Sheet-metal covers on a tracked drill are held by single M8 x 16 bolts, and each bolt needs something solid to screw into. The piece sits on a frame plate or deck 8 mm thick, with the bolt's axis 12.5 mm from that plate's surface and the cover lying flat against its face. Cover sheets are 2 or 3 mm thick. It sees engine vibration, mud and repeated removal of the covers; 240 a year.

The bolt sets the thickness. Through a 2 or 3 mm sheet, an M8 x 16 reaches 13 to 14 mm in, so a 15 mm block gives it thread all the way and still hides its end from mud.

The block is 25 mm square with the tapped hole in the middle. That puts the axis 12.5 mm from whichever side is welded down, so the fitter can't turn it the wrong way. About 8.5 mm of steel remains round the thread. It is laser-cut from S355 plate, which welds readily to the frame. The hole is then drilled 6.8 mm and tapped, as it is too narrow for a clean laser cut through 15 mm. A thread in solid steel stands repeated removal better than one in the thin cover, and there is no loose nut to hold behind a closed panel.

CAD program (CadQuery, mm):

```python
"""Cover lug. z runs along the bolt's axis, from the cover at z = 0; the side welded to the plate is one of the four that stand 12.5 from that axis."""

import cadquery as cq

LUG, LUG_T = 25, 15

result = (
    cq.Workplane("XY")
    .rect(LUG, LUG)
    .circle(8 / 2)
    .extrude(LUG_T)
)
```
